A small motor raises the camera of our toy tank, and the camera must stay up when the current is off. Design the worm on the motor's shaft that sees to this.

The shaft is 1 mm thick, knurled, and stands 10 mm out of the motor's face. The worm drives a nylon wheel with 24 straight teeth, module 0.5, 2 mm wide. The wheel's axis crosses 9 mm from the shaft's axis and 8.5 mm from the motor's face. One turn of the shaft moves the wheel by one tooth, with a right-handed thread. Along the shaft there is room up to 14 mm from the face.

The motor runs at 7,500 rpm with 0.1 mN m, and stalls at 0.4. The wheel pushes back along the shaft with about 0.2 N at most. It is greased once. Our toolroom builds no moulds that unscrew. 100,000 a year.

Holding without current comes down to the lead angle. The wheel's pitch radius is 6 mm, so 3 mm is left for the worm's. With a lead of 1.57 mm the angle is 1.57 / (2π x 3), or 4.8 degrees, and the worm can't be driven back while friction stays above about 0.08. Greased acetal on nylon can fall to about 0.05, so the thread alone may not hold. The wheel's 0.2 N would then turn the shaft with 0.2 x 3 x (0.083 - 0.053), or about 0.02 mN m, and the drag of the motor's brushes and magnets has to take that. Try it on a greased sample with the current off before the mould is ordered.

I mould it in acetal, which slides well on the nylon wheel. The mould can't unscrew, so it parts along the worm's axis. The 20 degree flanks are much steeper than the lead angle, even at the root, so the thread undercuts the halves only close to the parting line, by 0.25² / (2 x 0.364 x 2.375), or 0.04 mm at most. Acetal springs past that as the halves draw. The thread's four turns end bluntly.

The worm is 7.9 mm long and 7 mm across, centred on the wheel. The thread is thinned by 0.03 mm on each flank for running play. The bore goes right through at 0.99 mm, a light press on the knurled shaft, with a wide mouth to start it. The shaft fills about 5.4 mm of it, enough for a stall torque of 0.4 mN m.

The part in CadQuery (millimetres):

```python
"""Worm. One start, right-handed, with blunt ends; its lead angle of under 5 degrees helps to hold the camera up without power.
z runs along the shaft, away from the motor; z = 0 is the worm's near end, 4.6 mm from the motor's face."""

import math
import cadquery as cq

MODULE = 0.5
MOTOR_SHAFT, MOTOR_BORE = 1, 0.99  # the shafts are knurled
WORM_PITCH_R, WORM_TURNS, WORM_LEAD = 3, 4, math.pi * MODULE
WORM_LENGTH = (WORM_TURNS + 1) * WORM_LEAD


def shaft_bore(length):
    """The bore for a motor's shaft, with its lead-in."""
    return (
        cq.Workplane("XZ")
        .polyline([(0, 0), ((MOTOR_SHAFT + 0.4) / 2, 0), (MOTOR_BORE / 2, 0.3), (MOTOR_BORE / 2, length), (0, length)])
        .close()
        .revolve(360, (0, 0), (0, 1))
    )


flank, root, tip = math.tan(math.radians(20)), WORM_PITCH_R - 1.25 * MODULE, WORM_PITCH_R + MODULE
half = lambda r: WORM_LEAD / 4 - 0.03 - (r - WORM_PITCH_R) * flank
section = [(r, side * half(r)) for r, side in ((root - 0.2, -1), (tip, -1), (tip, 1), (root - 0.2, 1))]
helix = cq.Wire.makeHelix(WORM_LEAD, WORM_LEAD, WORM_PITCH_R)
turn = cq.Workplane("XZ").polyline(section).close().sweep(helix, isFrenet=True)

worm = cq.Workplane("XY").circle(root).extrude(WORM_LENGTH).rotate((0, 0, 0), (0, 0, 1), 45)
for k in range(WORM_TURNS):
    worm = worm.union(turn.translate((0, 0, (k + 0.5) * WORM_LEAD)))
worm = worm.cut(shaft_bore(WORM_LENGTH))

result = worm
```
